Connections, fan and lid hinges of a benchtop flow cytometer all sit on its rear panel. Seen from the front, y runs right from the centre; z is above the bench, in mm.

- Case, 363 wide: M4 screws at y ±164.5, z 95 and 225.
- Two hinges, leaves 40 wide: M4 screws at y ±108 and ±126, z 236. Each passes 1.5 N m. Their moving leaves pass over the panel at z 262.
- Storage bin: its rim, underside z 243, starts 4.5 inside the panel and needs support around y -65, 13 N at most.
- Four M12 bottle couplings: y -115, -85, -55, -25, z 70; 20 N to plug in.
- C14 inlet, body 27 x 47: y 120, z 68, M3 screws 40 apart.
- USB-B: y 67, z 80. M8 socket: y 88, z 70. Earth stud M4: y 88, z 42.
- Fan, 60 square, inside: y 116, z 130, M4 holes 50 apart.

We build 600 a year. Users wipe it with ethanol, and it won't fit our tumbler.

The hinges load the panel most. Each bends the panel with 1.5 N m across 40 mm, less two holes of 5.4. In 3.04 mm sheet that is 6 x 1500 / (29.2 x 3.04²) = 33 MPa, far below the yield of aluminium 5052-H32. The panel is laser-cut, brushed flat to break its edges, folded and powder-coated.

The top edge is at z 259, 3 mm below the moving leaves. Press-in nuts take the screws of hinges and inlet, so both are screwed on from outside.

The bin's support is a tongue of the panel itself, 50 mm wide and folded inward at z 243. It reaches 17 mm inside, so 12.5 mm of it lies under the rim, and no extra bracket is needed.

The fan blows through seven slots. They are only 4.5 mm high, which keeps fingers off the blades. The inlet's cut-out of 27.5 x 47.5 mm leaves 0.2 mm or more round its body.

The part in FreeCAD (millimetres):

```python
"""Rear panel."""

import math

import FreeCAD as App
import Part
from FreeCAD import Vector

FORE = Vector(1, 0, 0)
CLINCH = {3: (4.2, 6.3, 1.5), 4: (5.4, 7.9, 2), 5: (6.4, 8.7, 2), 6: (8.7, 11, 4)}  # hole, body, height
THICK = 3.04
EDGE = 0.3  # chamfer on both faces, round the outline and the inlet, USB-B and fan openings; round holes and the bin's ledge are drawn sharp
SIDE = 181.5
REAR_LOW, REAR_TOP = 29, 259
REAR_SCREWS = [(y, z) for y in (-164.5, 164.5) for z in (95, 225)]
INLET = (120, 68)
FAN = (116, 130)
USB = (67, 80)
LEVELS = (88, 70)
PANEL_EARTH = (88, 42)
COUPLINGS = [(-115 + 30 * k, 70) for k in range(4)]  # sheath, cleaner, bleach, waste
FAN_SCREWS = [(FAN[0] + y, FAN[1] + z) for y in (-25, 25) for z in (-25, 25)]
INLET_SCREWS = [(INLET[0] + y, INLET[1]) for y in (-20, 20)]
HINGE_Y = 117
HINGE_Z = 263
LEAF_SCREWS = [(y, -27) for y in (-9, 9)]  # y, z from the pin
BIN_Z = 243


def rounded(y, z, width, height, r):
    """A plate as thick as the panel, centred on y and z, with round corners."""
    box = Part.makeBox(THICK, width, height, Vector(0, y - width / 2, z - height / 2))
    return box.makeFillet(r, [e for e in box.Edges if e.BoundBox.XLength > 1])


def slot(y, z, length, width):
    """A slot along y through the panel, centred on y and z."""
    r = width / 2
    a = length / 2 - r
    outline = [
        Part.LineSegment(Vector(0, y - a, z - r), Vector(0, y + a, z - r)),
        Part.Arc(Vector(0, y + a, z - r), Vector(0, y + a + r, z), Vector(0, y + a, z + r)),
        Part.LineSegment(Vector(0, y + a, z + r), Vector(0, y - a, z + r)),
        Part.Arc(Vector(0, y - a, z + r), Vector(0, y - a - r, z), Vector(0, y - a, z - r)),
    ]
    return Part.Face(Part.Wire([g.toShape() for g in outline])).extrude(FORE * THICK)


def bores(d, places, deep=12):
    return [Part.makeCylinder(d / 2, 2 * deep, Vector(-deep, y, z), FORE) for y, z in places]


def flange(y, z, length, height, t):
    """A flange toward the front, its top at z, bent from the sheet below."""
    def at(x, down):
        return Vector(x, y - length / 2, z - down)

    m = math.sqrt(0.5)
    outline = [
        Part.LineSegment(at(0, 2.5 * t), at(0, 2 * t)),
        Part.Arc(at(0, 2 * t), at(2 * t * (1 - m), 2 * t * (1 - m)), at(2 * t, 0)),
        Part.LineSegment(at(2 * t, 0), at(height, 0)),
        Part.LineSegment(at(height, 0), at(height, t)),
        Part.LineSegment(at(height, t), at(2 * t, t)),
        Part.Arc(at(2 * t, t), at(t * (2 - m), t * (2 - m)), at(t, 2 * t)),
        Part.LineSegment(at(t, 2 * t), at(t, 2.5 * t)),
        Part.LineSegment(at(t, 2.5 * t), at(0, 2.5 * t)),
    ]
    return Part.Face(Part.Wire([g.toShape() for g in outline])).extrude(Vector(0, length, 0))


panel = rounded(0, (REAR_LOW + REAR_TOP) / 2, 2 * SIDE, REAR_TOP - REAR_LOW, 3)

# inlet, USB-B socket and fan grille
openings = [rounded(*INLET, 27.5, 47.5, 2), rounded(*USB, 14, 15, 1.5)]
for k, length in enumerate((26, 42, 52, 56, 52, 42, 26)):
    openings.append(slot(FAN[0], FAN[1] + 8 * (k - 3), length, 4.5))
panel = panel.cut(openings)
panel = panel.makeChamfer(EDGE, [e for e in panel.Edges if e.BoundBox.XLength < 1])

# ledge for the bin, with a relief at each end
relief = Part.makeBox(
    THICK + 2, 50 + 2 * THICK, 20 + 2.5 * THICK,
    Vector(-1, -65 - 25 - THICK, BIN_Z - 2.5 * THICK),
)
panel = panel.cut(relief).fuse(flange(-65, BIN_Z, 50, 20, THICK)).removeSplitter()

holes = bores(4.5, REAR_SCREWS + FAN_SCREWS)
holes += bores(12.2, COUPLINGS)
holes += bores(4, [PANEL_EARTH])
holes += bores(8.2, [LEVELS])
holes += bores(CLINCH[3][0], INLET_SCREWS)
holes += bores(CLINCH[4][0], [(c + y, HINGE_Z + z) for c in (-HINGE_Y, HINGE_Y) for y, z in LEAF_SCREWS])

result = panel.cut(holes)
Part.show(result)
```
